- One of two equal shells that close a toy robot's touch-sensitive hand, above and below a middle band.
- Datum: the hand's centre; x along the forearm, z toward this shell.
- The band is 24 × 16 mm with 3 mm corners and ends at z = 5. It has 2.06 mm holes at (−7.5, ±4.9), which this shell may use down to z = 0, and a centre block up to z = 3.9.
- Both ends of the band have a slot 4.2 mm wide, open at z = 5. What runs through it needs 2.1 mm either side of the centre.
- A 4.8 mm kit pin enters along the z axis through either shell and must be gripped. Its friction band, 4.94 mm across, sits at z = 5.55 to 6.45, and its 5.6 mm collar reaches in to z = 7.25. The arm's beam begins at z = 8.1.
- A circuit board's edge lies at z = 4.8, between x = 4.05 and 5.05. A sliding cup 8.2 mm across passes x = 7.3 to 8.5. Neither may lift.
- Under one of the two shells the board's lead, a ribbon of three 0.9 mm cores, crosses the board's edge at y = −2.6 to −6 and passes the pin at y = −3.8 to −6.6. It rises to z = 6.2.
- Fitted for good at the factory.
- 120,000 a year.

The shell does four jobs besides covering, and all of them point toward the band. It can therefore be moulded in ABS between two plates, parted at the rim.

- **Fixing:** two 2 mm pegs reach down to z = 0.5 and are cemented into the band's holes.
- **Pin:** a 7.2 mm boss stands on the centre block with 0.05 mm to spare. Its hole is 4.86 mm where the pin's friction band sits, 0.08 mm less than the band, and opens to 5.8 mm for the collar.
- **Slots:** a tongue at each end, 4.1 mm wide, closes the slot down to z = 2.1.
- **Holding down:** one rib stops 0.05 mm above the board's edge. Another stops at z = 4.2, which leaves the cup 0.1 mm to slide. Both reach only 2 mm either side of the centre, clear of the lead.

The outside is 23.9 × 15.9 mm at the rim, to meet the band's edge, which draft narrows by the same 0.1 mm. It ends at z = 7.9, 0.2 mm off the arm's beam. The roof is 1.2 mm thick and its outer edge is rounded by 1.5 mm for small hands.

The model, in CadQuery:

```python
"""Hand cover."""

import math
import cadquery as cq

U = 8
GAP = 0.1  # the shell stops this far short of the kit's 8 mm grid
HALF = U / 2 - GAP
MOUTH_D, LAND = 5.8, 6.2
DRAFT, HOLE_WAIST, MOUTH_FLARE, SEAT, PEG_D, LEAD_IN = 0.6, 4.86, 0.05, 2.6, 2, 0.4
SOCKET_R = 3.6
HAND_L, HAND_W, HAND_R, HAND_BAND, HAND_WALL, HAND_PEGS, HAND_SLOT = 24, 16, 3, 10, 1.3, [(-7.5, 4.9), (-7.5, -4.9)], 4.2
HAND_BOARD = (12.8, 9.6)
HAND_BOARD_X = 4.05
CUP_D = 8.2
CUP_GUIDE = (7.3, 8.5)
CUP_PLAY = 0.1


def peg(x, y, root, tip):
    """A peg that is cemented into a seat; its tip has a lead-in."""
    neck = tip + math.copysign(LEAD_IN, root - tip)
    r = PEG_D / 2
    return (
        cq.Workplane("XZ")
        .polyline([(0, tip), (r - LEAD_IN * 0.5, tip), (r, neck), (r, root), (0, root)])
        .close()
        .revolve(360, (0, 0), (0, 1))
        .translate((x, y, 0))
    )


def rib(x0, x1, y0, y1, z0, z1):
    return (
        cq.Workplane("XY", origin=((x0 + x1) / 2, (y0 + y1) / 2, z0))
        .rect(x1 - x0, y1 - y0)
        .extrude(z1 - z0, taper=DRAFT)
    )


def pin_hole():
    """A through hole along z with a mouth at each end, narrowest where a pin's bands grip."""
    r = HOLE_WAIST / 2
    half = [
        (r, SEAT),
        (r + MOUTH_FLARE, LAND / 2),
        (MOUTH_D / 2, LAND / 2),
        (MOUTH_D / 2 + MOUTH_FLARE, U / 2),
        (0, U / 2),
    ]
    return (
        cq.Workplane("XZ")
        .polyline([(x, -z) for x, z in half[::-1]] + half)
        .close()
        .revolve(360, (0, 0), (0, 1))
    )


def hand_plan(inset=0.0):
    return (
        cq.Sketch()
        .rect(HAND_L - 2 * inset, HAND_W - 2 * inset)
        .vertices()
        .fillet(HAND_R - inset)
        .reset()
    )


def hand_cover_room():
    return (
        cq.Workplane("XY", origin=(0, 0, HAND_BAND / 2))
        .placeSketch(hand_plan(HAND_WALL))
        .extrude((HAND_W - HAND_BAND) / 2 - GAP - 1.2)
    )


rim, top = HAND_BAND / 2, HAND_W / 2 - GAP
cover = (
    cq.Workplane("XY", origin=(0, 0, rim))
    .placeSketch(hand_plan(0.05))
    .extrude(top - rim, taper=DRAFT)
    .faces(">Z")
    .edges()
    .fillet(1.5)
    .cut(hand_cover_room())
)

socket = (
    cq.Workplane("XY", origin=(0, 0, top - 1))
    .circle(SOCKET_R)
    .extrude(HALF + 0.05 - (top - 1), taper=DRAFT)
)
cover = cover.union(socket)
for x, y in HAND_PEGS:
    cover = cover.union(peg(x, y, top - 1, 0.5))
for s in (1, -1):  # tongues that close the slots
    x0, x1 = sorted((s * (HAND_L / 2 - HAND_WALL), s * (HAND_L / 2 - 0.05)))
    cover = cover.union(rib(x0, x1, -HAND_SLOT / 2 + 0.05, HAND_SLOT / 2 - 0.05, rim, HAND_SLOT / 2))
cover = cover.union(
    rib(HAND_BOARD_X - 0.6, HAND_BOARD_X + 1.6, -2, 2, top - 1, HAND_BOARD[1] / 2 + 0.05)
)  # keeps the board's edge down, with 0.05 to spare
cover = cover.union(rib(*CUP_GUIDE, -2, 2, top - 1, CUP_D / 2 + CUP_PLAY))
cover = cover.cut(pin_hole().translate((0, 0, U / 2)))

result = cover
```
